This part joins a robot's elbow drive to its forearm, at a right angle. Datum: the point where the elbow axis (z) crosses the forearm axis (x).

- Elbow drive: toothed ring face at z = 61 mm, 80 to 92 mm across, sixteen teeth. The outside there is 115 mm.
- Forearm: toothed ring face at x = 68.5 mm, 58 to 70 mm across, sixteen teeth. The outside there is 94 mm.
- At both faces a vee clamp with 30° flanks grips from outside, within 6.5 mm of the seam. One tooth of each ring is 2 mm wider than the rest: the one at +x on the elbow drive's ring, and the one at -z on the forearm's.
- Power and data wires pass from one face to the other. They must be tied near the forearm face, to a plastic post 8 mm across and 8 mm long with an M2.5 thread.
- Load: up to 222 N m when the elbow's brake slips.
- Seen by the customer, wiped down, beside people's hands.
- 6,000 a year.

The wires need a hollow right-angle bend that also narrows. A straight steel core can't leave it, so the part is gravity die-cast in A356 round a sand core, and only the two ends and one small hole are machined.

The outside is a fan of circles that shrink smoothly from 115 to 94 mm. It leaves no edge to catch a hand. The wall is 4.5 mm.

Each end is cut to a ridge with a 3 mm neck behind it, which the clamp grips. The forearm neck is the weaker of the two, 64 mm outside and 58 mm inside. There 222 N m of bending gives at most 222,000 / 8,380 = 26.5 MPa. The weakest place is the flat end wall behind that neck: it is 4.5 mm thick and carries the load out to the shell, across a gap of 10.5 mm. The neck pulls at it with up to 222,000 / (π × 30.5²) = 76 N/mm. With half the gap as the lever, that gives about 6 × 76 × 5.25 / 4.5² = 118 MPa. A356 yields at about 90 MPa as cast and at about 180 MPa in temper T6, so the casting must be heat-treated to T6 before it is machined. The hollows for the odd teeth are 3 mm wider than the others, so those teeth only set the angle.

A 3 mm lug reaches into the forearm bore and has a hole for the tie post's screw. The core forms the lug, so no bracket is needed.

CAD program (CadQuery, mm):

```python
"""Elbow counterpart."""

import cadquery as cq
from math import cos, radians, sin, tan

ELBOW_OFFSET = 131
SHOULDER = -63.5
SEAM, FACE_GAP, RIDGE_TIP, RIDGE_DEPTH, NECK_WALL, FLANK = 6.5, 0.2, 2.6, 3, 3, 30
TEETH, TOOTH_APEX = 16, 1.8
ODD_HOLLOW = 3  # so much wider than the rest: the odd tooth is only a key, with 0.25 of room on each flank
WIDE = dict(ring_r=57.5, ridge=46)
NARROW = dict(ring_r=47, ridge=35)
BEND_SEAM = 68.5
BEND_TOP = ELBOW_OFFSET + SHOULDER - SEAM

PORT = cq.Location((0, 0, 0), (0, 1, 0), 90)
RIDGE_ROOT = RIDGE_TIP + RIDGE_DEPTH * tan(radians(FLANK))


def bore_of(c):
    return c["ridge"] - RIDGE_DEPTH - NECK_WALL


def ridge(c):
    """The ridge and its neck, solid, below the seam."""
    neck = c["ridge"] - RIDGE_DEPTH
    return (
        cq.Workplane("XZ")
        .polyline([
            (0, -FACE_GAP), (c["ridge"], -FACE_GAP), (c["ridge"], -RIDGE_TIP),
            (neck, -RIDGE_ROOT), (neck, -SEAM), (0, -SEAM),
        ])
        .close()
        .revolve(360, (0, 0), (0, 1))
    )


def tooth(c, extra):
    """A tooth along +x that points down from the seam; the odd one is wider by extra."""
    land = extra / 2
    root = land + (TOOTH_APEX + FACE_GAP) / tan(radians(FLANK))
    tip = [(-land, -TOOTH_APEX), (land, -TOOTH_APEX)] if land else [(0, -TOOTH_APEX)]
    return (
        cq.Workplane("YZ", origin=(bore_of(c) - 1, 0, 0))
        .polyline([(-root, FACE_GAP), *tip, (root, FACE_GAP)])
        .close()
        .extrude(c["ridge"] - bore_of(c) + 2)
    )


def teeth(c):
    """The ring of teeth; run to their apex, they are the hollows of the mating face."""
    return cq.Compound.makeCompound([
        tooth(c, 0 if k else ODD_HOLLOW).rotate((0, 0, 0), (0, 0, 1), 360 * k / TEETH).val()
        for k in range(TEETH)
    ])


TIE_HOLE = 3
TIE_POST_R = 4


def bend_body(wall=0.0):
    """The elbow's bend: circles that fan from the wide seam to the narrow one."""
    x, z = BEND_SEAM - SEAM, BEND_TOP - SEAM
    circles = []
    for angle in range(0, 91, 15):
        across, down = cos(radians(angle)), sin(radians(angle))
        inner = cq.Vector(x - (x - WIDE["ring_r"]) * across, 0, z - (z - NARROW["ring_r"]) * down)
        outer = cq.Vector(x - (x + WIDE["ring_r"]) * across, 0, z - (z + NARROW["ring_r"]) * down)
        span = inner - outer
        plane = cq.Plane((inner + outer) * 0.5, span, span.cross(cq.Vector(0, 1, 0)))
        circles.append(cq.Workplane(plane).circle(span.Length / 2 - wall).val())
    return cq.Workplane(obj=cq.Solid.makeLoft(circles))


BEND_WALL, BEND_STOCK = 4.5, 1.5
BEND_ENDS = (
    (WIDE, cq.Location((0, 0, BEND_TOP))),
    (NARROW, PORT * cq.Location((0, 0, BEND_SEAM))),
)
TIE_LUG, TIE_LUG_REACH = 3, 7  # a lug in the narrow bore carries the post that the forearm's wires are tied to
TIE_LUG_R = bore_of(NARROW) - TIE_LUG_REACH
BEND_TIE = PORT * cq.Location((-TIE_LUG_R, 0, BEND_SEAM - SEAM - BEND_WALL))


def bend_core():
    """The sand core: the bend's room behind a wall at each end, and the two bores."""
    size = 200
    room = (
        cq.Workplane("XY")
        .box(size, size, size)
        .translate((
            BEND_SEAM - SEAM - BEND_WALL - size / 2,
            0,
            BEND_TOP - SEAM - BEND_WALL - size / 2,
        ))
    )
    core = bend_body(BEND_WALL).intersect(room)
    depth = SEAM + BEND_WALL + 1
    for c, at in BEND_ENDS:
        core = core.union(
            cq.Workplane(cq.Plane(at))
            .workplane(offset=-depth)
            .circle(bore_of(c))
            .extrude(depth + BEND_STOCK)
        )
    lug = (
        cq.Workplane(cq.Plane(BEND_TIE))
        .moveTo(-TIE_LUG_REACH / 2, 0)
        .slot2D(TIE_LUG_REACH + 2 * TIE_POST_R, 2 * TIE_POST_R)
        .moveTo(0, 0)
        .circle(TIE_HOLE / 2)
        .extrude(TIE_LUG)
    )
    return core.cut(lug)


part = bend_body()
for c, at in BEND_ENDS:
    part = part.union(ridge(c).val().moved(at)).cut(teeth(c).moved(at))

result = part.cut(bend_core())
```
